- Returns a kitchen timer's key, gives its click, and carries the pill that closes the switch.
- Datum: the circuit board's face, on the key's axis; heights are above it.
- Key: a stem 2 mm thick, its end 2.5 mm up at rest and the flange behind it 3.5 mm up. The shell stops the key there, and it must not rattle.
- Pill: conductive silicone, 3 × 0.5 mm, to land on the board's comb after 0.6 mm of travel.
- The key can go down 1.5 mm before its own feet stop it. The nearest foot begins 5 mm from the axis.
- Working force: at most 2 N, with a clear click.
- Air must get out from under it. Kitchen damp, wet fingers.
- Three in each timer: 300,000 a year.

Rubber can be both spring and click in one piece, so this is silicone of 60 Shore A, compression-moulded over the pill.

The click comes from a conical skirt about 0.36 mm thick, which buckles. I expect some 1.5 N at the peak and 1 N when the pill lands, to be confirmed on samples.

The heights follow from the key. The socket's floor is 2.9 mm up when free and the stem ends at 2.5 mm, so the dome is squeezed 0.4 mm at rest and holds the key against its stop. The pill's face is 1.0 mm up when free, which leaves the 0.6 mm of travel. Above the pill are 1.4 mm of rubber that give when the key goes further.

The socket is 1.5 mm wide, so it stretches over the 2 mm stem and stays on during assembly. The foot is a ring 9 mm across, inside the key's feet. A groove 1 mm wide and 0.3 mm high under it lets the air out.

The part in OpenSCAD (millimetres):

```openscad
// Key dome.

$fn = 96;

WIDE = 100;
FLANGE_T = 1;
KEY_RISE = 4.5;  // seat above the board
PRELOAD = 0.4;   // squeeze of the dome at rest
TRAVEL = 0.6;
STEM_D = 2;
STEM_END = -2;
STEM_GRIP = 0.5;
DOME_SKIRT = [[1.5, 1.9], [1.9, 1.9], [2.6, 1.1], [2.6, 0], [4.5, 0], [4.5, 1.3], [2.9, 1.3], [2.2, 2.1]];  // r, z
PILL_D = 3;
PILL_T = 0.5;
VENT_W = 1;
VENT_H = 0.3;

roof = PRELOAD + TRAVEL + PILL_T;
seat = PRELOAD + KEY_RISE;
socket = (STEM_D - STEM_GRIP) / 2;
top = seat - FLANGE_T;

// 60 Shore A: the skirt buckles at 1.5 N, and the pill lands at 1 N
module dome() {
    difference() {
        rotate_extrude()
            polygon(concat(
                [[0, roof], [PILL_D / 2, roof]],
                DOME_SKIRT,
                [[DOME_SKIRT[len(DOME_SKIRT) - 1][0], top], [0, top]]
            ));

        translate([0, 0, seat + STEM_END])
            cylinder(r = socket, h = -STEM_END);

        cube([VENT_W, WIDE, 2 * VENT_H], center = true);  // air vent under the foot
    }
}

dome();
```
